- Carries the contents of a small clothes drawer: 40 N, spread out.
- It is held on all four sides in grooves 6.2 mm high and 6 mm deep, cut in the inner faces of the drawer's boards.
- From groove floor to groove floor: 258 mm across and 338 mm from front to back.
- The box is glued up round it, so it must never keep the corners from closing.
- It also has to hold the box square.
- The drawer lives in a heated bedroom, where humidity swings between 30 and 70%.
- One per chest, 20 chests a year.

A panel that is glued in on four sides can't be allowed to swell, which rules out solid wood. Plywood of 6 mm fits the 6.2 mm grooves with room for glue.

I cut it to 257 × 337 mm. That leaves 0.5 mm at each groove floor, so the corners of the box close before the panel touches. Centred, it has 5.5 mm in every groove, and pushed fully to one side it still has 5 mm in the other. Glued all round, it braces the box against racking.

The shorter clear span is 246 mm. With 40 N spread over the floor and a modulus of 6 GPa, a strip across it sags about 0.2 mm, so a thicker sheet isn't needed.

It is a plain rectangle from the panel saw, glued in bare, then varnished with the box.

CAD program (OpenSCAD, mm):

```openscad
// Small drawer bottom.

$fn = 96;

T = 18;  // case panels, tops and shelves
W = 992;
STEP_W = 330;
X_MID = W - STEP_W;
X_HIGH = X_MID - STEP_W;
DADO = 6;
SMALL_W = X_HIGH - 2 * T;  // opening
BOX_T = 12;
BOX_L = 350;
BOX_INSIDE = BOX_L - 2 * BOX_T;
FLOOR_T = 6;
FLOOR_PLAY = 0.5;
SLIDE_DEEP = 13;  // between case and box; the slide takes 12.7 to 13.5

function box_width(w) = w - 2 * SLIDE_DEEP;

// From the floor of the groove in one side to that in the other.
function groove_length(w) = box_width(w) - 2 * (BOX_T - DADO);

linear_extrude(height = FLOOR_T)
    square([
        groove_length(SMALL_W) - 2 * FLOOR_PLAY,
        BOX_INSIDE + 2 * (DADO - FLOOR_PLAY)
    ], center = true);
```
